- Turns rising penstock water level and feeds a nozzle. A spear rod leaves through its back.
- Datum: centre of the penstock flange, EN 1092 DN400 PN16 (16 holes of 30 mm on 525). Nozzle axis 370 up. Forward is toward the nozzle.
- Nozzle holder, 808 forward: bore 300, spigot 370 × 4; sixteen M20 and four M10 on 425.
- Actuator yoke, 224 back: spigot 190, six M20 on 276; pulls 30 kN.
- Rod 40; bush 52 × 70; packing 60 outside, 50 long; gland on two M12 studs, 116 apart.
- 200 above the axis: gauge pipe M20 × 1.5, 546 forward; lifting eye M20, 422.
- Left, 192 out, 574 forward: 50 mm bypass, six M10 on 116.
- Right, 205 out: trip unit, four M12 at 510 and 650 forward, 2 above and 42 below the axis.
- 13 bar surges, 20 in test.
- 20 yearly; no hard tooling.

Surges reach 13 bar, so I choose ductile iron, which is tougher than grey. A foam pattern shapes the bend and all its pads without hard tooling. Flanges and bores are machined after stress relief.

- The nozzle axis is only 370 mm up, and the inlet flange takes 26 of that. The turn is therefore tight: 344 mm high, but drawn out to 500 mm lengthwise.
- The bore narrows from 400 to 300 mm on the way, to meet the nozzle holder.
- The wall is 18 mm. At the 20 bar test its plain hoop stress is 2.0 × 200 / 18 = 22 MPa.
- The rod passes straight out at the back. A 52 mm seat holds its bush, and behind that a 60 mm bore, 74 deep, takes the packing and the gland's nose.
- The yoke's flange is 34 mm thick, tapped for six M20 bolts that carry 30 / 6 = 5 kN each. Ribs 24 mm thick tie the stuffing box to the bend.

The part in CadQuery (millimetres):

```python
"""Inlet bend.

The origin is the centre of the face toward the nozzle holder, 808 forward of the penstock flange's centre and 370 above it; x runs right, y up, z back.
Names that end in _S are stations along the nozzle axis, counted backward: that face is at 702, the penstock flange's centre at 1510.
"""

import math
import cadquery as cq


def sin(angle):
    return math.sin(math.radians(angle))


def cos(angle):
    return math.cos(math.radians(angle))


def tan(angle):
    return math.tan(math.radians(angle))


def on_circle(d, count, start=0, centre=(0, 0)):
    return [(centre[0] + d / 2 * cos(start + 360 * k / count), centre[1] + d / 2 * sin(start + 360 * k / count)) for k in range(count)]


PITCH_D = 400
SHAFT_Z = 570
JET_Z = SHAFT_Z - PITCH_D / 2
SIDES = (-1, 1)
BLEND_R = 12
ROUND_R = 8
SMALL_BLEND_R = 6
EDGE_R = 5
PORT_S = 680
PORT_D = 480
PORT_STUDS = on_circle(425, 16, 11.25)
HOLDER_SCREWS = on_circle(425, 4, 45)
INLET_S, INLET_D, INLET_T, INLET_BORE, INLET_PCD, INLET_HOLE = 1510, 580, 26, 400, 525, 30
INLET_BOLTS = on_circle(INLET_PCD, 16, 11.25)
BEND_S, NECK_BORE, BEND_WALL, NECK_HUB_L, NECK_HUB_T, NECK_HUB_RAMP = 1010, 300, 18, 150, 10, 16
HOLDER_T = 22
NECK_FLANGE_T = 28
NECK_S = PORT_S + HOLDER_T
HOLDER_SPIGOT, SPIGOT_L = 370, 4
GAUGE_S = 964
EYE_S = 1088
TOP_PAD_H = 200
TOP_PAD_W = 72
TOP_PAD_LEAN = 12
EYE_DEPTH = 34
TAPPING_DEPTH = 21
TAPPING_D = 8
PIPE_PITCH = 1.5
BYPASS_S = 936
BYPASS_U = 192
BYPASS_D = 146
BYPASS_BLEND_R = 10
BYPASS_WAY = 50
BYPASS_DEPTH = 20
BYPASS_PCD = 116
BYPASS_SCREWS = on_circle(BYPASS_PCD, 6, 30)
YOKE_S = 1734
YOKE_FLANGE_D = 320
YOKE_SPIGOT = 190
BOX_FLANGE_T = 34
YOKE_BOLTS = on_circle(276, 6)
STUFFING_S, STUFFING_D, STUFFING_BLEND_R, STUFFING_RIB_T, STUFFING_RIB_H = 1262, 166, 25, 24, 120
SLEEVE_S, SLEEVE_D = 1302, 100  # leads the spear into the stuffing box
PIPE_RING = (22, 3)
SQUEEZED = 0.8
ROD_D = 40
ROD_WAY = ROD_D + 2
ROD_BUSH_D = 52
ROD_BUSH_L = 70
PACKING_D = 60
PACKING_S = 1660
STUFFING_BORES = [(PACKING_D, PACKING_S), (ROD_BUSH_D, PACKING_S - ROD_BUSH_L), (ROD_WAY, PACKING_S - ROD_BUSH_L - 15)]
GLAND_SPAN, GLAND_STUD_DEPTH = 116, 21
GLAND_STUDS = on_circle(GLAND_SPAN, 2, 90)
YOKE_BORE = 172
YOKE_RECESS, YOKE_RECESS_DEPTH = YOKE_BORE - 8, 5  # inside diameter and depth of the groove that takes the yoke's spigot
TRIP_PAD_U = 205
TRIP_PAD = (830, 1030, -62, 40)  # from, to, bottom, top
TRIP_FEET, TRIP_FOOT_W = (860, 1000), 30
TRIP_BOLTS, TRIP_BOLT_DEPTH = [(s, v) for s in TRIP_FEET for v in (-42, 2)], 22
METRIC = {4: (0.7, 4.5, 7, 2.8, 3.2, 7), 5: (0.8, 5.5, 8, 3.5, 4.7, 8.5), 6: (1, 6.6, 10, 4, 5.2, 10), 8: (1.25, 9, 13, 5.3, 6.8, 13), 10: (1.5, 11, 16, 6.4, 8.4, 16),
          12: (1.75, 13.5, 18, 7.5, 10.8, 18), 16: (2, 17.5, 24, 10, 14.8, 24), 20: (2.5, 22, 30, 12.5, 18, 30), 24: (3, 26, 36, 15, 21.5, 36)}
CENTRE = [(0, 0)]


def side_plane(z=0):
    """On a piece that lies along the jet: x along the jet, y up, z to the left."""
    return cq.Plane((0, 0, z), (0, 0, 1), (-1, 0, 0))


def top_plane(z=0, y=0):
    """On a piece that lies along the jet: z up."""
    return cq.Plane((0, y, z), (1, 0, 0), (0, 1, 0))


BEND_SIDE, BEND_INLET, BEND_FACE = side_plane(-NECK_S), top_plane(INLET_S - NECK_S, -JET_Z), YOKE_S - NECK_S
BEND_BYPASS, BEND_GAUGE, BEND_EYE = side_plane(BYPASS_S - NECK_S), top_plane(GAUGE_S - NECK_S), top_plane(EYE_S - NECK_S)
XY = cq.Plane.XY()
XY_UP = cq.Plane((0, 0, 0), (0, 1, 0), (0, 0, 1))
XY_DOWN = cq.Plane((0, 0, 0), (0, -1, 0), (0, 0, 1))


def turned(profile, at=XY):
    """Revolves corners (radius, z) or (radius, z, fillet) about the plane's z."""
    half = cq.Workplane(cq.Plane(at.origin, at.xDir, at.yDir * -1))
    return half.placeSketch(outline(profile)).revolve(360, (0, 0, 0), (0, 1, 0))


def outline(points):
    """A face with corners (x, y) or (x, y, fillet)."""
    flat = [p[:2] for p in points]
    face = cq.Sketch().polygon(flat + flat[:1])
    for point in points:
        if len(point) == 3:
            face = face.vertices(cq.selectors.NearestToPointSelector((*point[:2], 0))).fillet(point[2]).reset()
    return face


def plate(points, z0, z1, at=XY):
    return cq.Workplane(at).workplane(offset=z0).placeSketch(outline(points)).extrude(z1 - z0)


def block(x0, x1, y0, y1, z0, z1, at=XY, r=0):
    return plate([(x, y, r) if r else (x, y) for x, y in ((x0, y0), (x1, y0), (x1, y1), (x0, y1))], z0, z1, at)


def boss(d, z0, z1, places=CENTRE, at=XY):
    return cq.Workplane(at).workplane(offset=z0).pushPoints(places).circle(d / 2).extrude(z1 - z0)


def tapped(m, face, depth, places=CENTRE, at=XY, pitch=None):
    """Threads from the face, along z by depth; the drill runs three pitches further."""
    pitch = pitch or METRIC[m][0]
    thread = boss(m, face, face + depth, places, at)
    return thread.union(boss(m - pitch, face, face + depth + math.copysign(3 * pitch, depth), places, at))


def blend(casting, feature, r=BLEND_R):
    """Adds a feature and fillets the seam that it makes."""
    old = cq.Compound.makeCompound(casting.edges().vals() + feature.edges().vals())

    def on_seam(edge):
        points = [cq.Vertex.makeVertex(*edge.positionAt(t).toTuple()) for t in (0.3, 0.6)]
        return any(point.distance(old) > 0.01 for point in points)

    return casting.union(feature).edges().filter(on_seam).fillet(r)


def make_ring(inner, outer, width):
    return cq.Workplane("XY").circle(outer / 2).circle(inner / 2).extrude(width)


def bend_body(wall):
    """The reducing quarter bend, wall outside its waterway; z from the neck's face."""
    neck, inlet = NECK_BORE / 2 + wall, INLET_BORE / 2 + wall
    run, drop = INLET_S - BEND_S, JET_Z - INLET_T
    sections = []
    for angle in range(0, 91, 15):
        inner, outer = (cq.Vector(0, (drop + k * neck) * cos(angle) - drop, BEND_S - NECK_S + (run + k * inlet) * sin(angle)) for k in SIDES)
        down = (inner - outer).normalized()
        plane = cq.Plane((inner + outer) * 0.5, down, down.cross(cq.Vector(1, 0, 0)))
        circle = cq.Wire.makeCircle((outer - inner).Length / 2, cq.Vector(0, 0, 0), cq.Vector(0, 0, 1))
        sections.append(circle.moved(plane.location))
    return cq.Workplane(obj=cq.Solid.makeLoft(sections))


def bend_casting():
    neck, inlet, straight, back = NECK_BORE / 2 + BEND_WALL, INLET_BORE / 2 + BEND_WALL, BEND_S - NECK_S, BEND_FACE - BOX_FLANGE_T
    floor, root, rim = PACKING_S - ROD_BUSH_L - 10 - NECK_S, NECK_BORE / 2 - BEND_WALL, PORT_D / 2
    rib = plate([(STUFFING_S, STUFFING_RIB_H), (YOKE_S - BLEND_R, STUFFING_RIB_H), (YOKE_S - BLEND_R, -STUFFING_RIB_H), (INLET_S, -STUFFING_RIB_H)],
                -STUFFING_RIB_T / 2, STUFFING_RIB_T / 2, BEND_SIDE)
    rib = rib.edges("|Z").fillet(ROUND_R)
    pad_w = TOP_PAD_W + 2 * (TOP_PAD_H - root) * tan(TOP_PAD_LEAN)
    pad = (
        cq.Workplane(top_plane((GAUGE_S + EYE_S) / 2 - NECK_S, root))
        .slot2D(EYE_S - GAUGE_S + pad_w, pad_w, 90)
        .extrude(TOP_PAD_H - root, taper=TOP_PAD_LEAN)
        .faces(">Y").edges().fillet(EDGE_R)
    )
    bend = bend_body(BEND_WALL)
    # Stuffing box with its flange and ribs
    box = turned([(0, STUFFING_S - NECK_S), (STUFFING_D / 2, STUFFING_S - NECK_S), (STUFFING_D / 2, back, BLEND_R), (YOKE_FLANGE_D / 2, back, EDGE_R), (YOKE_FLANGE_D / 2, BEND_FACE), (0, BEND_FACE)],
                 XY_UP)
    bend = blend(bend, box, STUFFING_BLEND_R)
    bend = blend(bend, rib, SMALL_BLEND_R)
    # Neck and inlet flanges
    bend = bend.union(turned(
        [(0, 0), (rim, 0), (rim, NECK_FLANGE_T - 2), (rim - 2, NECK_FLANGE_T), (neck + NECK_HUB_T + 4, NECK_FLANGE_T, ROUND_R), (neck + NECK_HUB_T, NECK_HUB_L, BLEND_R),
         (neck, NECK_HUB_L + NECK_HUB_RAMP, BLEND_R), (neck, straight), (0, straight)], XY_DOWN))
    bend = bend.union(turned(
        [(0, 0), (INLET_D / 2, 0), (INLET_D / 2, INLET_T, 3), (inlet + 5, INLET_T, 10), (inlet - 8, INLET_T + 20), (0, INLET_T + 20)], BEND_INLET))
    # Pads for gauge, eye bolt, bypass and trip unit
    bend = blend(bend, pad)
    bend = blend(bend, boss(BYPASS_D, root, BYPASS_U, at=BEND_BYPASS), BYPASS_BLEND_R)
    for s in TRIP_FEET:
        foot = block(s - TRIP_FOOT_W / 2, s + TRIP_FOOT_W / 2, *TRIP_PAD[2:], -TRIP_PAD_U, -root, BEND_SIDE, r=10)
        bend = blend(bend, foot, SMALL_BLEND_R)
    # Waterway
    return (
        bend.cut(boss(NECK_BORE, 0, straight, at=XY_DOWN))
        .cut(bend_body(0))
        .cut(boss(INLET_BORE, 0, INLET_T, at=cq.Plane(BEND_INLET.origin, (0, 0, -1), BEND_INLET.zDir)))
        .cut(turned([(0, SLEEVE_S - NECK_S), (SLEEVE_D / 2 + 4, SLEEVE_S - NECK_S), (SLEEVE_D / 2, floor, 15), (0, floor)]))
    )


bend = bend_casting()
for d, floor in STUFFING_BORES:
    bend = bend.cut(boss(d, floor - NECK_S, BEND_FACE))
bend = (
    bend.cut(make_ring(YOKE_RECESS, YOKE_SPIGOT, YOKE_RECESS_DEPTH).translate((0, 0, BEND_FACE - YOKE_RECESS_DEPTH)))
    .cut(boss(20, BEND_FACE - BOX_FLANGE_T, BEND_FACE, YOKE_BOLTS))
    .cut(tapped(12, BEND_FACE, -GLAND_STUD_DEPTH, GLAND_STUDS))
    .cut(boss(HOLDER_SPIGOT, 0, SPIGOT_L))
    .cut(boss(METRIC[20][1], 0, NECK_FLANGE_T, PORT_STUDS))
    .cut(boss(METRIC[10][1], 0, NECK_FLANGE_T, HOLDER_SCREWS))
    .cut(boss(INLET_HOLE, 0, INLET_T, INLET_BOLTS, BEND_INLET))
    .cut(tapped(20, TOP_PAD_H, -EYE_DEPTH, at=BEND_EYE))
    .cut(tapped(20, TOP_PAD_H, -TAPPING_DEPTH, at=BEND_GAUGE, pitch=PIPE_PITCH))
    .cut(boss(PIPE_RING[0] + 2 * PIPE_RING[1], TOP_PAD_H - SQUEEZED * PIPE_RING[1], TOP_PAD_H, at=BEND_GAUGE))
    .cut(boss(TAPPING_D, 0, TOP_PAD_H, at=BEND_GAUGE))
    .cut(boss(BYPASS_WAY, 0, BYPASS_U, at=BEND_BYPASS))
    .cut(tapped(10, BYPASS_U, -BYPASS_DEPTH, BYPASS_SCREWS, BEND_BYPASS))
    .cut(tapped(12, -TRIP_PAD_U, TRIP_BOLT_DEPTH, TRIP_BOLTS, BEND_SIDE))
)

result = bend
```
